The hub joins a wind rotor's tubular shaft to the generator's casing below. Heights are from the casing's crown.

The crown is a disc 113.95 mm across and 8 mm high, with six M8 threads on a 96 mm circle; it centres the hub. The shaft is a tube, 60 mm outside and 55 mm inside, whose foot stands at 54 mm. It is bonded on and pinned by a cross bolt in a 10 mm spacer at 98 mm, 6° clockwise from one of the screws, seen from above. The blades' lower edges begin at 46 mm and come no nearer than 45 mm to the axis; the screws are tightened from above, between them.

A gust pushes with 1.6 kN at 684 mm, and the push reverses relative to the hub at every half turn. Braking adds 200 N m. Rain gets into the shaft and must get out. Make 1,500 a year.

Bending that reverses each turn is hard on welds, so flange, sleeve and stub are one ductile iron casting, cored and then turned.

The shaft slips over a stub 54.4 mm across, which leaves 0.3 mm all round for epoxy. At its foot the stub bends with 1.6 kN × 0.63 m = 1.0 kN m; with a 45 mm bore that is 120 MPa. I make it 130 mm long, so the bond passes the moment on at about 6 MPa of pressure. A 10.5 mm cross hole takes the spacer.

The flange is 125 mm across and 10 mm thick. Its skirt reaches 7.5 mm down over the crown, centres on it and stops 0.5 mm short of the casing. The six countersunk M8 screws see up to 7.6 kN each from the gust.

Water runs down through the bore and out by a groove, 5 mm wide, under the flange and through the skirt.

The part in FreeCAD (millimetres):

```python
"""Rotor hub. Flange, sleeve and stub in one. Its skirt pilots it on the casing's crown; rain leaves the shaft by its bore and the groove under it."""

import math
import FreeCAD as App
import Part
from FreeCAD import Vector

CLEAR = {3: 3.4, 4: 4.5, 5: 5.5, 6: 6.6, 8: 9.0, 12: 13.5}  # ISO 273 medium
SINK = {5: 11.2, 8: 18}  # countersinks for ISO 10642
MAST_H = 1000  # to the flange joint
GEN_Z = MAST_H + 95
CASING_ANGLE = 20  # where the first rib stands
BOSS_TOP = 43
PILOT_D = 114
PILOT_H = 8
GEN_TOP = BOSS_TOP + PILOT_H
HUB_Z, HUB_D, HUB_T, HUB_SKIRT, HUB_EDGE = GEN_Z + GEN_TOP, 125, 10, 7.5, 2
HUB_PCD = 96
HUB_SCREWS = 6
HUB_ANGLE = 40
HUB_M = 8
DRAIN_W, DRAIN_DEEP, DRAIN_ANGLE = 5, 2, HUB_ANGLE + 180 / HUB_SCREWS  # lets rain out of the shaft
SLEEVE_D, SLEEVE_FILLET = 65, 4
SHAFT_D = 60
SHAFT_WALL = 2.5
SHAFT_Z = 1200
STUB_L, STUB_PLAY, HUB_BORE = 130, 0.6, 45  # the stub carries the shaft's foot, whose bore stays bare; its limits leave 0.33 to 0.83 for the epoxy
STUB_D, STUB_FOOT = SHAFT_D - 2 * SHAFT_WALL - STUB_PLAY, SHAFT_Z - HUB_Z
HUB_TOP = STUB_FOOT + STUB_L
TIER_Z, TIER_ANGLE = 1244, -156
CROSS_ANGLE = 90
CROSS_GRIP = 76
SPACER_HOLE = 10.5

UP, DOWN = Vector(0, 0, 1), Vector(0, 0, -1)


def polar(r, angle, z=0):
    return Vector(r * math.cos(math.radians(angle)), r * math.sin(math.radians(angle)), z)


def circle_of(pcd, count, z=0, start=0):
    return [polar(pcd / 2, start + 360 * k / count, z) for k in range(count)]


HUB_HOLES = circle_of(HUB_PCD, HUB_SCREWS, HUB_T, HUB_ANGLE)
STUB_HOLE_ANGLE, STUB_HOLE_Z = TIER_ANGLE + CROSS_ANGLE - CASING_ANGLE, TIER_Z - HUB_Z


def half_section(*corners):
    """The half section of a turned piece, from square corners (r, z); a third number rounds the corner, or chamfers it if negative."""
    points = [Vector(c[0], 0, c[1]) for c in corners]
    sizes = [c[2] if len(c) == 3 else 0 for c in corners]
    edges = []
    for k, (point, size) in enumerate(zip(points, sizes)):
        after = (k + 1) % len(points)
        to_last = (points[k - 1] - point).normalize()
        to_next = (points[after] - point).normalize()
        start, end = point + to_last * abs(size), point + to_next * abs(size)
        if size > 0:
            middle = point + (to_last + to_next) * (size * (1 - math.sqrt(0.5)))
            edges.append(Part.Arc(start, middle, end).toShape())
        elif size < 0:
            edges.append(Part.makeLine(start, end))
        edges.append(Part.makeLine(end, points[after] - to_next * abs(sizes[after])))
    return Part.Face(Part.Wire(edges))


section = half_section((HUB_BORE / 2, 0), (PILOT_D / 2, 0), (PILOT_D / 2, -HUB_SKIRT, -0.5), (HUB_D / 2, -HUB_SKIRT, -0.5),
                       (HUB_D / 2, HUB_T, -HUB_EDGE), (SLEEVE_D / 2, HUB_T, SLEEVE_FILLET), (SLEEVE_D / 2, STUB_FOOT, -1),
                       (STUB_D / 2, STUB_FOOT), (STUB_D / 2, HUB_TOP, -1), (HUB_BORE / 2, HUB_TOP, -3))
# the seam of the turned faces falls in the drain groove
hub = section.rotated(Vector(), UP, DRAIN_ANGLE).revolve(Vector(), UP, 360)

for p in HUB_HOLES:
    hole = Part.makeCylinder(CLEAR[HUB_M] / 2, HUB_T + HUB_SKIRT, p, DOWN)
    sink = Part.makeCone(SINK[HUB_M] / 2, 0, SINK[HUB_M] / 2, p, DOWN)  # 90 degrees
    hub = hub.cut(hole.fuse(sink))

hub = hub.cut(Part.makeCylinder(SPACER_HOLE / 2, CROSS_GRIP, polar(CROSS_GRIP / 2, STUB_HOLE_ANGLE, STUB_HOLE_Z),
                                polar(-1, STUB_HOLE_ANGLE)))

drain = Part.makeBox(HUB_D, DRAIN_W, DRAIN_DEEP + HUB_SKIRT, Vector(0, -DRAIN_W / 2, -HUB_SKIRT))
hub = hub.cut(drain.rotated(Vector(), UP, DRAIN_ANGLE))

result = hub
Part.show(result)
```
